The main brush of a robot vacuum floats in its own frame; this lid closes the gear case at one end and also forms the hinge there. Datum is the roller's axis on the case's rim, x rearward, y up, z outward. The case wraps radii of 13.9 mm at the datum, 18.7 at (−17.5, 5.7) and 13.9 at the motor, (−36.3, 11.8), with walls 1.4 mm thick at the rim. A 2 mm pin that steadies the output gear must stand fixed on the datum axis; a second pin, fixed in the case, reaches z 2.2 at (−17.5, 5.7), loads the lid with 10 N, and carries a gear 33.1 mm across, whose rim and 5.2 mm hub end at z −0.6. The hinge axis is at (−54, 5), where the chassis has a wall from z 3.7 to 5.7 with an opening 4.5 mm wide and 4.4 high, its lower half formed by the base plate, which is fitted after the brush's frame; a jammed roller pushes there with 10.5 N. Screw posts for 2.2 mm screws stand at (−46.5, 15), (5.5, 14) and (14.8, −6). We need 60,000 a year in a dusty place.

Making the hinge part of the lid saves a bracket and ties it to the gear shafts. The lid is 30% glass-filled nylon, injection moulded, with a plate 1.8 mm thick that runs on past the motor to the hinge.

The hinge stub is about 4.2 mm thick and turns directly in the chassis's opening. A 7 mm shoulder stops 0.3 mm short of the wall, so the push acts only 1.3 mm from the stub's root: 10.5 × 1.3 / 7.5 = 1.8 MPa. The plate is cored out under the stub to avoid a sink mark.

The output gear's pin is pressed into a 1.98 mm hole. The other pin slips into one of 2.05 mm, so the lid goes on without force. With small bosses outside, both holes are at least 2.3 mm deep. Inside, a boss stands 0.4 mm proud and holds the gear's hub off the plate. A tapered lip centres the lid in the case.

The part in build123d (millimetres):

```python
"""Brush gear lid. The brief's datum lies at (37, 19, 10.8) here; the axes point the same way."""

import math
from build123d import *

THIN = 1.8
DRAFT = 0.7
LIGHT_PRESS = 0.02
CLEAR_S = 2.5
SPOT_S = 4.8
LEAD_IN = 0.4  # chamfer at the mouth of a fit
GEAR_PIN = 2
THRUST = 0.4  # a boss that holds a gear, and what is left of its gate, off the wall of the case
ROLLER_Y = 37
ROLLER_Z = 19
FLOAT = (-17, 24)
STUB_D = 4.2
FRAME_X = (-104, 91.5)
BRUSH_STAGES, BRUSH_TILT = [(0.8, 18, 28), (0.6, 12, 54)], 18  # 7 to 1
BRUSH_LID_SCREWS = [(-9.5, 34), (42.5, 33), (51.8, 13)]
BRUSH_CASE_IN = 10.8
BRUSH_WELL = (106, 13, 84)


def sin(a):
    return math.sin(math.radians(a))


def cos(a):
    return math.cos(math.radians(a))


def tan(a):
    return math.tan(math.radians(a))


def spun(point, angle, about=(0, 0)):
    u, v = point[0] - about[0], point[1] - about[1]
    return about[0] + u * cos(angle) - v * sin(angle), about[1] + u * sin(angle) + v * cos(angle)


def sketch(outline, grow=0.0):
    with BuildSketch() as plan:
        if isinstance(outline, list):
            Polygon(*outline, align=None)
        else:
            add(outline)
        if grow:
            offset(amount=grow, kind=Kind.INTERSECTION)
    return plan.sketch


def hull(*circles):
    """Tangents and arcs round circles (x, y, r), given anticlockwise."""
    pairs = list(zip(circles, circles[1:] + circles[:1]))
    ways = [math.degrees(math.atan2(b[1] - a[1], b[0] - a[0]) - math.acos((a[2] - b[2]) / math.dist(a[:2], b[:2]))) for a, b in pairs]
    on = lambda c, a: (c[0] + c[2] * cos(a), c[1] + c[2] * sin(a))
    with BuildSketch() as plan:
        with BuildLine():
            for (a, b), way, after in zip(pairs, ways, ways[1:] + ways[:1]):
                Line(on(a, way), on(b, way))
                ThreePointArc(on(b, way), on(b, way + (after - way) % 360 / 2), on(b, after))
        make_face()
    return plan.sketch


def rise(outline, z0, z1, taper=DRAFT, grow=0.0):
    with BuildPart() as body:
        extrude(sketch(outline, grow), abs(z1 - z0), dir=(0, 0, 1))
        if taper:
            draft([f for f in body.faces() if abs(f.normal_at().Z) < 0.5], Plane.XY, taper)
        if z1 < z0:
            mirror(about=Plane.XY, mode=Mode.REPLACE)
    return Pos(0, 0, z0) * body.part


def turned(profile, a0=0, a1=360):
    """A profile of (r, z) about z, from one azimuth to another."""
    with BuildPart() as body:
        with BuildSketch(Plane.XZ.rotated((0, 0, a0 - 90))):
            add(sketch(profile))
        revolve(axis=Axis.Z, revolution_arc=a1 - a0)
    return body.part


def post(x, y, d, z0, z1, taper=DRAFT):
    return Pos(x, y) * turned([(0, z0), (d / 2, z0), (d / 2 - abs(z1 - z0) * tan(taper), z1), (0, z1)])


def rod(x, y, d, z0, z1):
    return post(x, y, d, z0, z1, 0)


def lead_in(x, y, d, z, way, size=LEAD_IN):
    """The chamfer of a hole whose mouth lies at z and faces up (1) or down (-1)."""
    return post(x, y, d + 2 * size + 0.2, z + 0.1 * way, z - (size + 0.1) * way, 45)


def register(plan, wall, z, keep_clear):
    """A lid's tapered lip inside the wall of its case; it stops short of these circles (x, y, d)."""
    with BuildPart() as lip:
        add(rise(plan, z + 0.01, z - 1.8, 6, -wall - 0.05))
        cut(rise(plan, z - 1.81, z + 0.02, 2, -wall - 1.3), *[post(x, y, d, z - 1.9, z + 0.1, 2) for x, y, d in keep_clear])
    return [s for s in lip.solids() if s.volume > 8]


def cut(*shapes):
    add(list(shapes), mode=Mode.SUBTRACT)


def spans(stages):
    """How far each shaft of a straight train lies from the output."""
    return [sum(m * (a + b) / 2 for m, a, b in stages[:k]) for k in range(len(stages) + 1)]


BRUSH_HEADING = 180 - BRUSH_TILT
BRUSH_SHAFTS = [spun((ROLLER_Y + s, ROLLER_Z), BRUSH_HEADING, (ROLLER_Y, ROLLER_Z)) for s in spans(BRUSH_STAGES)]


def brush_case_plan():
    return hull((*BRUSH_SHAFTS[0], 13.9), (*BRUSH_SHAFTS[1], 18.7), (*BRUSH_SHAFTS[2], 13.9), (*BRUSH_SHAFTS[1], 18.7))


top = BRUSH_CASE_IN + THIN
with BuildPart() as lid:
    add([rise(brush_case_plan(), BRUSH_CASE_IN, top, 2), rise(hull((*FLOAT, 4.5), (*BRUSH_SHAFTS[2], 9)), BRUSH_CASE_IN, top, 2)])
    add([post(y, z, 7.2, BRUSH_CASE_IN, top, 2) for y, z in BRUSH_LID_SCREWS] + [post(y, z, 5.4, top - 1, top + 1.4, 2) for y, z in BRUSH_SHAFTS[:2]])
    add([post(*FLOAT, 7, top - 1, BRUSH_WELL[0] - FRAME_X[1] - 0.3), post(*FLOAT, STUB_D + 0.08, top, BRUSH_WELL[0] + 3 - FRAME_X[1])])
    add(post(*BRUSH_SHAFTS[1], 5.2, BRUSH_CASE_IN + 0.5, BRUSH_CASE_IN - THRUST, 3))
    cut(rod(*BRUSH_SHAFTS[0], GEAR_PIN - LIGHT_PRESS, 0, top + 0.5), rod(*BRUSH_SHAFTS[1], GEAR_PIN + 0.05, 0, top + 0.5), post(*FLOAT, 3, BRUSH_CASE_IN - 0.1, top + 0.2),
        *[f for y, z in BRUSH_LID_SCREWS for f in (rod(y, z, CLEAR_S, 0, 20), post(y, z, SPOT_S, top + 0.1, BRUSH_CASE_IN + 1.2, 3))])
    add(register(brush_case_plan(), 1.4, BRUSH_CASE_IN, [*[(y, z, 7.6) for y, z in BRUSH_LID_SCREWS], (*BRUSH_SHAFTS[1], 38)]))
    cut(lead_in(*BRUSH_SHAFTS[0], GEAR_PIN, BRUSH_CASE_IN, -1), lead_in(*BRUSH_SHAFTS[1], GEAR_PIN, BRUSH_CASE_IN - THRUST, -1))

result = lid.part
```
